Under the sloping keyboard of a toy accordion, this cover shuts the shelf, stops seven button levers and carries a thumb loop. Measure from the middle of the shelf's nose, at its underside, which rises 10° toward the back. The opening starts 2 mm back, 157 mm wide with 13 mm corner radii, and widens by 4° a side. Upright 2.2 mm screws stand at x ±46.25, 8.5 mm back; x ±74, 34.5 back; and x ±27.75, 37.5 back. Their posts end 2 mm above the underside, and the case's ribs between the buttons 6.6 mm above it. Behind the shelf, a 141 mm wide lever recess must be closed along the case's bottom, level with the nose, as far as 68 mm back. The levers, at 18.5 mm pitch, must stop 22.5 mm back and 7.3 mm up, where a thump brings 50 N. The loop's two screws are 18.5 mm apart, centred 18.5 mm left and 13 mm back. We need 100,000 a year.

One ABS moulding does all three jobs. It is a 2 mm plate with a tail that steps down behind the shelf and runs on along the case's bottom to close the recess.

A single rib, 1.2 mm thick and 129.5 mm long, crosses under all seven levers. Its top is 3.3 mm above the plate's outer face, which puts it at the required stop. A thump passes straight into the plate and its six screws.

The plate slopes but the screws stand upright, so each hole has a small pad square to its screw; otherwise the head would bear on one edge. The holes run square to the plate, so that they come straight out of the mould. At 2.8 mm they let the leaning screws through, with about 0.2 mm of play front to back. Two bosses, 5 mm across and 6 mm high from the plate's outer face, give the loop's screws more thread than the plate could. The tail's end is cut back on the inside, which leaves room for the gate's stub.

The part in FreeCAD (millimetres):

```python
"""Shelf cover.

Drawn with its outer face flat on z = 0, so it is tipped 10° from how it sits in the accordion. The origin is the middle of the shelf's nose, at its underside.
Places such as SHELF_TIP and COVER_SCREWS are in the accordion's frame, where that point lies at y = -87.5, z = 2.3.
"""

from math import cos, radians, tan

import FreeCAD as App
import Part
from FreeCAD import Vector

WALL = 2
RIB = 1.2
DRAFT = 1
PLAY = 0.2
SMALL, LARGE = 2.2, 2.9  # tapping screws
PILOT = {SMALL: 1.8, LARGE: 2.3}
BOSS = {SMALL: 5, LARGE: 6}
ROOT_Y = -45
ROOT_Z = 26
SLOPE = 16
EDGE_R = 7
SHELF_TIP = -87.5
SHELF_HALF = 80.5
SHELF_TAPER = 4
SHELF_R = 15
FLOOR_Y = -19
BAY_HALF = 69
TIP_Z = 2.3
UNDER_SLOPE = 10
COVER_SCREWS = [(side * x, y) for side in (-1, 1) for x, y in ((74, -53), (46.25, -79), (27.75, -50))]
COVER_TAIL, COVER_PATH = 30, [15, (-88, 0.5), 2.2, (77, EDGE_R - WALL), 16.3]  # the cover's tail follows the case to the recess floor
SHELF = App.Placement(Vector(0, ROOT_Y, ROOT_Z), App.Rotation(Vector(1, 0, 0), SLOPE))
UNDER = App.Placement(Vector(0, SHELF_TIP, TIP_Z), App.Rotation(Vector(1, 0, 0), UNDER_SLOPE))
KEYS = 7
KEY_PITCH = 18.5
KEY_TURN = 5
PIVOT_OFF = 7
PIVOT_Z = 29
ARM_BOTTOM = -6.5
STOP_Y = -65
PIVOT_Y = FLOOR_Y - PIVOT_OFF
LOOP_X = -KEY_PITCH
LOOP_BACK, LOOP_END, LOOP_BOSS = 19, 6, 6  # where it starts under the shelf, its screws from there, their bosses


def row(count, pitch):
    return [(i - (count - 1) / 2) * pitch for i in range(count)]


COVER_SEATS = [
    App.Placement(
        Vector(x, y, TIP_Z + (y - SHELF_TIP - 1.2 * SMALL) * tan(radians(UNDER_SLOPE))),
        App.Rotation(),
    )
    for x, y in COVER_SCREWS
]
LOOP_SCREWS = [(LOOP_X + x, LOOP_BACK - LOOP_END) for x in row(2, KEY_PITCH)]


def walk(path, thickness):
    """Places at the ends and middles of a bent strip's steps, from the origin along +y. A step is a length, or (angle, inner radius)."""
    places = [App.Placement()]
    for step in path:
        if isinstance(step, tuple):
            centre = Vector(0, 0, step[1] + thickness if step[0] > 0 else -step[1])
            half = App.Placement(Vector(), App.Rotation(Vector(1, 0, 0), step[0] / 2), centre)
        else:
            half = App.Placement(Vector(0, step / 2, 0), App.Rotation())
        places += [places[-1] * half, places[-1] * half * half]
    return places


def band(path, thickness, width, start):
    """A bent strip that runs along +y from start; its end face is parallel to z."""
    places = walk(path, thickness)
    under, over = ([place.multVec(Vector(0, 0, side)) for place in places] for side in (0, thickness))
    turn = sum(step[0] for step in path if isinstance(step, tuple))
    over[-1] = under[-1] + Vector(0, 0, thickness / cos(radians(turn)))

    edges = [Part.makeLine(under[0], over[0]), Part.makeLine(under[-1], over[-1])]
    for points in (under, over):
        for k, step in enumerate(path):
            begin, middle, end = points[2 * k:2 * k + 3]
            curve = Part.Arc(begin, middle, end) if isinstance(step, tuple) else Part.LineSegment(begin, end)
            edges.append(curve.toShape())
    section = Part.Face(Part.Wire(Part.sortEdges(edges)[0]))
    return section.extrude(Vector(width, 0, 0)).translated(Vector(-width / 2, start, 0))


def bosses(places, diameter, height):
    """Posts that are diameter across at height above the plane, and grow toward it."""
    root = diameter / 2 + height * tan(radians(DRAFT / 2))
    return [Part.makeCone(root, diameter / 2, height, Vector(x, y, 0)) for x, y in places]


def shelf_plate(inset, rear, thickness):
    half = lambda y: SHELF_HALF - inset + (y - SHELF_TIP) * tan(radians(SHELF_TAPER))
    tip = SHELF_TIP + inset
    corners = [(-half(tip), tip), (half(tip), tip), (half(rear), rear), (-half(rear), rear)]
    outline = Part.makePolygon([Vector(x, y, 0) for x, y in corners + corners[:1]])
    plate = Part.Face(outline).extrude(Vector(0, 0, thickness))
    nose = [e for e in plate.Edges if e.BoundBox.XLength < 0.1 and e.BoundBox.YMax < tip + 0.1]
    return plate.makeFillet(SHELF_R - inset, nose)


# Closes the shelf from below and carries the thumb loop; its rib ends the buttons' stroke
turned = radians(SLOPE + KEY_TURN)
under = SHELF.inverse().multVec(Vector(0, PIVOT_Y, PIVOT_Z)).z - ARM_BOTTOM
stop = UNDER.inverse().multVec(
    Vector(0, STOP_Y, PIVOT_Z + (STOP_Y - PIVOT_Y) * tan(turned) - under / cos(turned))
)

cover = shelf_plate(WALL + 2 * PLAY, ROOT_Y + 1, WALL).translated(Vector(0, PLAY - SHELF_TIP, 0))
# the tail's end falls back on the inside, which leaves room for the gate's stub
tail = band(COVER_PATH, WALL, 2 * BAY_HALF + WALL, COVER_TAIL)
rib = Part.makeBox(KEYS * KEY_PITCH, RIB, stop.z, Vector(-KEYS * KEY_PITCH / 2, stop.y, 0))
cover = cover.multiFuse([tail, rib] + bosses(LOOP_SCREWS, BOSS[SMALL], LOOP_BOSS)).removeSplitter()
for x, y in LOOP_SCREWS:
    cover = cover.cut(Part.makeCylinder(PILOT[SMALL] / 2, LOOP_BOSS, Vector(x, y, 0)))

for seat in COVER_SEATS:  # square to the screws, which stand upright
    seat = UNDER.inverse() * seat
    top = seat.multVec(Vector(0, 0, RIB))
    cone = Part.makeCone(SMALL, SMALL + 0.4, RIB)
    cone.Placement = seat
    cover = cover.fuse(cone)
    for side in (-1, 1):
        hole = Part.makeCylinder(SMALL / 2 + 0.3, 2 * WALL, Vector(top.x, top.y, 0), Vector(0, 0, side))
        cover = cover.cut(hole)

result = cover
Part.show(result)
```
